This part is the body of a keyboard drawer in a machine cabinet. The keyboard measures 430 x 140 x 22 mm and weighs 0.6 kg; the operator's hands rest on it while typing.

Take as datum the cabinet's front plane, midway between two fixed tube faces 570 mm apart, at the height of the slides. A 12.7 mm thick, 35 mm high ball slide sits on each face, and takes M4 screws 100 and 340 mm behind the front plane. The drawer opens 205 mm through a gap that reaches from 60 mm below the datum to 65 mm above. A cross tube stands 425 mm behind the front. A separate front panel and its handle are pulled against this part by two M4 screws, 42 mm above the datum, at x = -64.25 and 31.75. We make 40 machines a year.

Between the slides there is 570 - 2 x 12.7 = 544.6 mm. A tray that took all of it would leave nothing for the powder coat, nearly 0.2 mm over the two sides, or for error in the folds and between the tubes, and the slides would bind. So the tray is 2 mm narrower, 542.6 mm, and shim washers on the slide screws, between wall and slide, fill the 1 mm or so that is left on each side. It is 385 mm deep, which leaves 40 mm behind it for the keyboard's lead.

One laser-cut blank of 1.5 mm DC01 is folded up on four sides. The side and rear walls are 54 mm high, enough to back the 35 mm slides, whose centre line lies 28 mm above the underside. The front wall rises to 84 mm because the handle screws sit at 70 mm. It still passes 9 mm below the top of the gap.

The walls stop 4 mm short of each corner, so neighbouring bends do not tear and no corner needs welding. The walls also stiffen the floor under the operator's hands. Powder coating protects the cut edges.

CAD program (CadQuery, mm):

```python
"""Drawer tray. The origin is the middle of its underside, 192.5 mm behind the brief's datum and 28 mm below it; the front looks to -y."""

import cadquery as cq

CLEARANCE = {3: 3.4, 4: 4.5, 5: 5.5, 6: 6.6, 8: 9, 10: 11, 12: 13.5}
WIDTH = 1540
CELL = 45
OPENING = WIDTH - 4 * CELL
BAY = (OPENING - CELL) / 2
PANEL = 1.5
DRAWER_HANDLE_HOLES = 96
DRAWER_HANDLE_Z = 832
SLIDE_T = 12.7
SLIDE_Y = 80
SLIDE_Z = 790
TRAY_D, TRAY_H, TRAY_Z, TRAY_HOLES = 385, 84, 762, (20, 260)
TUBE = 100
BASE_X = (-670, 0, 670)
TIE_L = BASE_X[2] - TUBE
BAY_X = BASE_X[2] / 2
SLIDE_PLAY = 1  # on each side, for the powder coat and for error in folds and tubes; filled with shim washers
TRAY_W = TIE_L - 2 * (SLIDE_T + SLIDE_PLAY)


def channel(width, left, right, thickness, plane, length):
    """A folded U with its web on the plane's x axis, bent at an inner radius of one thickness."""
    w, t, r = width / 2, thickness, 2 * thickness
    return (
        cq.Workplane(plane)
        .moveTo(-w, left)
        .lineTo(-w, r)
        .tangentArcPoint((r - w, 0), relative=False)
        .lineTo(w - r, 0)
        .tangentArcPoint((w, r), relative=False)
        .lineTo(w, right)
        .lineTo(w - t, right)
        .lineTo(w - t, r)
        .tangentArcPoint((w - r, t), relative=False)
        .lineTo(r - w, t)
        .tangentArcPoint((t - w, r), relative=False)
        .lineTo(t - w, left)
        .close()
        .extrude(length / 2, both=True)
    )


relief = 2 * PANEL + 1
tray = channel(TRAY_W, TRAY_H - 30, TRAY_H - 30, PANEL, "XZ", TRAY_D - 2 * relief).union(
    channel(TRAY_D, TRAY_H, TRAY_H - 30, PANEL, "YZ", TRAY_W - 2 * relief)
)

# slide holes, through both sides
slide_holes = (
    cq.Workplane("YZ")
    .pushPoints([(SLIDE_Y + y - TRAY_D / 2, SLIDE_Z - TRAY_Z) for y in TRAY_HOLES])
    .circle(CLEARANCE[4] / 2)
    .extrude(TRAY_W, both=True)
)

# handle holes, through the front
handle_holes = (
    cq.Workplane("XZ")
    .center(BAY_X - (BAY + CELL) / 2, DRAWER_HANDLE_Z - TRAY_Z)
    .rarray(DRAWER_HANDLE_HOLES, 1, 2, 1)
    .circle(CLEARANCE[4] / 2)
    .extrude(TRAY_D)
)

result = tray.cut(slide_holes).cut(handle_holes)
```
